- Floor of a benchtop control station of up to 45 kg. It carries the chassis walls and four rubber feet, 20 mm high, on M6 screws.
- Datum: x from the cabinet's left side, y rearwards from the main body's front, z up from the bench.
- Bulkhead and rear wall stand on it, with M4 nuts at x 90 and 370, y 80 and 288. The rear wall's outer face is at y 305.
- Side panels lie against x 5 and x 455. One M4 screw enters through each at y 190, z 37, and one through the front cover at x 455, y -200, z 37.
- The front cover's inner face follows y 5, turns forward at radius 157 to x 309, runs to y -200, slants to x 329, y -261, then crosses to the right. A disposable vessel stands outside it.
- Inside its front wall the front cover has a ledge, 5 mm thick, that rests on the floor from y -261 to y -242 and x 329 to x 455. It carries the cover's load down to the floor there.
- The floor needs an earth connection for an M4 ring.
- The station must stand on a 10 degree slope.
- 500 a year.

The floor must follow an L-shaped cover and give side screws something to bite. I cut it from 2 mm 5052 aluminium by laser, which makes the curved recess as easily as a straight edge, and keep it 1 mm inside the cover.

Three flanges fold up, one on the left and two on the right, to 26 mm above the underside. The side screws at z 37 then sit 13 mm above the bend and 9 mm below the edge, so pressed nuts have flat metal round them. The inside bend radius is 2 mm, one thickness.

The recess removes the front left corner. The feet therefore go to x 28, y 26 and x 360, y -230 in front, and x 45 and 415 at y 268 behind. Shared evenly, 45 kg puts 110 N on each. Their holes are 8.7 mm for M6 clinch nuts. A 4 mm hole takes the earth stud.

The model, in build123d:

```python
"""Base."""

from build123d import *

LEFT, RIGHT, FRONT, BACK, DOWN, UP = (-1, 0, 0), (1, 0, 0), (0, -1, 0), (0, 1, 0), (0, 0, -1), (0, 0, 1)
CUT = Mode.SUBTRACT
WIDTH = 460
REAR = 305
FLOOR = 20
WALL = 5
RECESS_R = 152
TOWER_X = 304
TOWER_KNEE = -200
PUMP_WALL = -266
SHEET = 2
LIP = 26
BULKHEAD_Y, SHELF_Z = 55, 300
X0, X1, Z0, Z1 = WALL, WIDTH - WALL, FLOOR + SHEET, 645
FEET = [(28, 26), (360, -230), (45, 268), (415, 268)]
EARTHS = [  # studs: piece, place, way, ring terminals. The first takes the mains earth alone; the second bonds the panels, the last the loads
    ("Shelf", (245, 250, SHELF_Z), UP, 1), ("Shelf", (270, 200, SHELF_Z - SHEET), DOWN, 4), ("Base", (300, 200, Z0), UP, 1),
    ("Rear panel", (320, REAR - SHEET, 200), FRONT, 1), ("Service panel", (X0, 240, 190), RIGHT, 1), ("Lid", (X1, 220, 210), LEFT, 1),
    ("Shelf", (275, 235, SHELF_Z), UP, 3)]
POST_AT = (416, -110)
SADDLE_L = 130
PANEL_FIXINGS = [
    *[("Base", inner, DOWN, (x, y, Z0)) for inner, y in (("Bulkhead", 80), ("Rear panel", 288)) for x in (90, 370)],
    *[("Bulkhead", "Shelf", FRONT, (x, BULKHEAD_Y + SHEET, SHELF_Z - 17)) for x in (60, 400)],
    *[("Rear panel", "Shelf", BACK, (x, REAR - SHEET, SHELF_Z - 17)) for x in (60, 400)],
    *[(outer, inner, way, (x, y, z)) for outer, way, x in (("Service panel", LEFT, X0), ("Lid", RIGHT, X1))
      for inner, y, heights in (("Bulkhead", 93, (60, 365, 615)), ("Rear panel", 288, (60, 365, 615)), ("Base", 190, (37,)))
      for z in heights],
    *[("Roof", inner, UP, (x, y, Z1)) for inner, y in (("Bulkhead", 93), ("Rear panel", 288)) for x in (40, WIDTH - 40)],
]
COVER_FIXINGS = [
    *[(outer, "Bulkhead", way, (x, 70, z)) for outer, heights in (("Front cover", (60, 470)), ("Hood", (530, 615)))
      for way, x in ((LEFT, X0), (RIGHT, X1)) for z in heights],
    ("Front cover", "Base", RIGHT, (X1, -200, 37)),
    *[("Front cover", "Saddle", RIGHT, (X1, POST_AT[1] + s * (SADDLE_L / 2 - 15), 470)) for s in (-1, 1)],
]
FIXINGS = PANEL_FIXINGS + COVER_FIXINGS


def seat(point, way=UP, x=None):
    """A place whose z axis points the given way."""
    return Plane(point, x or (BACK if way[0] else RIGHT), way).location


def outline(corners, plane=Plane.XY):
    """A face through corners (u, v) or (u, v, radius)."""
    with BuildSketch(plane) as sketch:
        with BuildLine():
            FilletPolyline(*[c[:2] for c in corners], radius=[c[2] if c[2:] else 0 for c in corners], close=True)
        make_face()
    return sketch.sketch


def prism(corners, low, high, plane=Plane.XY, mode=Mode.ADD):
    extrude(outline(corners, plane.offset(low)), high - low, dir=plane.z_dir, mode=mode)


def barrel(d, low, high, at=((0, 0),), mode=Mode.ADD):
    with Locations(*at), Locations((0, 0, (low + high) / 2)):
        Cylinder(d / 2, high - low, mode=mode)


def bore(d, low, high, at=((0, 0),)):
    barrel(d, low, high, at, CUT)


def flange(start, end, out, up, height, t=SHEET):
    """A right-angled bend, one thickness in radius, on the edge start-end of a sheet's outer face."""
    with BuildSketch(Plane(start, out, Vector(out).cross(Vector(up)))) as section:
        with Locations((0, 2 * t)):
            Circle(2 * t)
            Circle(t, mode=CUT)
        Rectangle(2 * t, 2 * t, align=Align.MIN, mode=Mode.INTERSECT)
        with Locations((t, 2 * t)):
            Rectangle(t, height - 2 * t, align=Align.MIN)
    run = Vector(end) - Vector(start)
    extrude(section.sketch, run.length, dir=run.normalized())


def fixing_holes(name, clearance=5):
    for column, d in ((0, clearance), (1, 5.4)):  # M4 screw; shank of an M4 clinch nut
        if places := [seat(f[3], f[2]) for f in FIXINGS if f[column] == name]:
            bore(d, -WALL - 1, WALL + 1, places)
    if studs := [seat(at, way) for piece, at, way, _ in EARTHS if piece == name]:
        bore(4, -SHEET, 0, studs)


def slant(y):
    """x of the tower's slanted left face."""
    return TOWER_X + (TOWER_KNEE - y) / 3


def recess(inset, front):
    """The plan's corners from the recess to the tower's front."""
    return [(TOWER_X + inset, inset, RECESS_R + inset), (TOWER_X + inset, TOWER_KNEE, 60), (slant(front) + inset, front)]


left, right, front = X0 + 2 * SHEET, X1 - 2 * SHEET, PUMP_WALL + WALL + 1
with BuildPart() as base:
    prism([(left, REAR, 2), (left, WALL + 1, 5), *recess(WALL + 1, front), (right, front, 2), (right, REAR, 2)], FLOOR, Z0)
    for x, out, y0, y1 in ((left, LEFT, 108, 274), (right, RIGHT, 108, 274), (right, RIGHT, -235, 50)):
        flange((x, y0, FLOOR), (x, y1, FLOOR), out, UP, LIP)
    bore(8.7, FLOOR, Z0, FEET)
    fixing_holes("Base")

result = base.part
```
